Cables pass through a cast tunnel on a robot's turntable, and this cover closes the tunnel's open side against cardboard dust and knocks, yet comes off whenever cables are renewed. Seen square on, with the swing axis as centre line and heights from the floor, the flat machined rim is 234 mm wide from 135 to 211 mm, then slopes in to a 104 mm wide top at 257 mm; it is 10 mm wide at the sides and bottom. M4 threads lie 112 mm each side at 146 and 203 mm, and on the centre line at 140 mm. An M12 breather sits in the cover, 80 mm to the rear at 172 mm. Yearly need: 300.

Nothing loads this cover but a knock, and the rim is flat, so a flat blank is enough: 2 mm DC01 sheet, laser-cut and powder-coated. It weighs about 0.4 kg, light enough to hold with one hand while the screws go in.

The outline follows the rim to its outer edge, with 4 mm corners, so it covers the seat without overhanging. Five 4.5 mm holes match the threads, and a 12.5 mm hole takes the breather, which is clamped by a nut.

The sloping top has no screws. There the sheet's own stiffness has to keep it against the rim, so this edge is the one to watch for dust.

CAD program (FreeCAD, mm):

```python
"""Side lid."""

import FreeCAD as App
import Part
from FreeCAD import Vector

CLEAR = {3: 3.4, 4: 4.5, 5: 5.5, 6: 6.6, 8: 9, 10: 11, 14: 15.5}


def mirrored(*half):
    """An outline that is symmetric about x = 0, from its right half."""
    return [*half, *((-x, y) for x, y in reversed(half))]


TUNNEL_HALF, TUNNEL_LOW, TUNNEL_EAVE, TUNNEL_RIDGE, TUNNEL_ROOF = 117, 135, 211, 52, 257
LID_SCREWS = [(x, z) for x in (-112, 112) for z in (146, 203)] + [(0, 140)]
VENT_AT = (-80, 172)
SHEET = 2


def discs(diameter, *spots):
    return [Part.makeCylinder(diameter / 2, SHEET + 2, Vector(x, y, -1)) for x, y in spots]


def tunnel_outline():
    """The house-shaped section of the cable tunnel."""
    corners = mirrored((TUNNEL_HALF, TUNNEL_LOW), (TUNNEL_HALF, TUNNEL_EAVE), (TUNNEL_RIDGE, TUNNEL_ROOF))
    points = [Vector(x, y, 0) for x, y in corners]
    return Part.Face(Part.makePolygon(points + points[:1]))


lid = tunnel_outline().extrude(Vector(0, 0, SHEET))
lid = lid.makeFillet(4, [e for e in lid.Edges if e.BoundBox.ZLength > SHEET / 2])
for hole in discs(CLEAR[4], *LID_SCREWS) + discs(12.5, VENT_AT):
    lid = lid.cut(hole)

result = lid
Part.show(result)
```
